Along the top left edge of a cabinet 800 mm deep, a rail ties the front and rear lifting brackets together and carries the roof. Dimensions run in, back and down from the frame's upper front left corner.

- Brackets: tapped M8 from above, 22 in, 25 and 775 back; upper face 2 down. They lie inside the corner posts, whose sides end 45.5 from front and rear. Front and rear beams start 40 in.
- Roof: rests on top, one 5.5 thread-forming screw 30 in, 400 back.
- A short post comes up from below to 50 down. Its head spans 491 to 529 back, with a 5.5 screw 20 in, 510 back.
- Busbar clamp: four M8 studs, 21 in, 165 to 465 back, end 75 down. Their nuts are tightened with a socket and ratchet.
- Next cabinet on the left: its seal presses on the rail's outer face, 4.5 to 11.5 down, along the whole length.

With slings at 45° on three corners, the 600 kg cabinet pushes at most 600 x 9.81 / 3 = 1960 N along the rail. We build 600 a year.

The rail has to be deep at the back, where the short post meets it, and shallow in front, where a ratchet works over the clamp's studs. So it starts as a C, 50 x 40 mm, folded from 2 mm galvanised steel, and everything lower than 12 mm is cut away over the front 485 mm. That leaves 73 mm above the studs; a lower flange would leave 25.

The 12 mm lip that stays is needed against the slings. A flat strip 40 x 2 mm would buckle over 460 mm at π² x 210 000 x 27 / 460² = 260 N. With the lip, the smallest second moment of area rises from 27 to about 560 mm⁴, and the limit to some 5 kN. The lip also takes the next cabinet's seal: its outer face is flat from 4 to 12 mm down, so it can't be made shallower.

Only the upper flange runs on into the corners, narrowed to 32 mm to fit inside the posts, and is screwed down on the brackets. Beside the 9 mm hole it carries at most 1960 / (23 x 2) = 43 MPa. Roof pilots follow at 25 mm pitch.

The model, in CadQuery:

```python
"""Left top rail."""

import cadquery as cq

D = 800
T = 2
PILOT = 4.4
M8_CLEAR = 9
WEB = 50
FLANGE = 40
GRID = 25
GRID_LINE = 30
RAIL_END = 47
CORNER_SCREWS = (22, 110)
STUB_Y, TAB_SCREW = 510, 20

channel = (
    cq.Workplane("XZ", origin=(0, RAIL_END, 0))
    .moveTo(FLANGE, 0)
    .lineTo(2 * T, 0)
    .tangentArcPoint((-2 * T, -2 * T))
    .lineTo(0, 2 * T - WEB)
    .tangentArcPoint((2 * T, -2 * T))
    .lineTo(FLANGE, -WEB)
    .lineTo(FLANGE, T - WEB)
    .lineTo(2 * T, T - WEB)
    .tangentArcPoint((-T, T))
    .lineTo(T, -2 * T)
    .tangentArcPoint((T, T))
    .lineTo(FLANGE, -T)
    .close()
    .extrude(-(D - 2 * RAIL_END))
)

top = cq.Workplane("XY").box(FLANGE - 4 * T, D - 4 * T, T, centered=False).translate((3 * T, 2 * T, -T))

# cut back over the main bars
cutback = cq.Workplane("XY").box(FLANGE, STUB_Y - WEB / 2, WEB - 12, centered=False).translate((0, 0, -WEB))

grid_holes = (
    cq.Workplane("XY", origin=(GRID_LINE, D / 2, 0))
    .rarray(1, GRID, 1, 600 // GRID + 1)
    .circle(PILOT / 2)
    .extrude(-T)
)
corner_holes = (
    cq.Workplane("XY")
    .pushPoints([(CORNER_SCREWS[0], y) for y in (WEB / 2, D - WEB / 2)])
    .circle(M8_CLEAR / 2)
    .extrude(-T)
)
tab_hole = cq.Workplane("XY", origin=(TAB_SCREW, STUB_Y, -WEB)).circle(PILOT / 2).extrude(T)

result = channel.union(top).cut(cutback).cut(grid_holes).cut(corner_holes).cut(tab_hole)
```
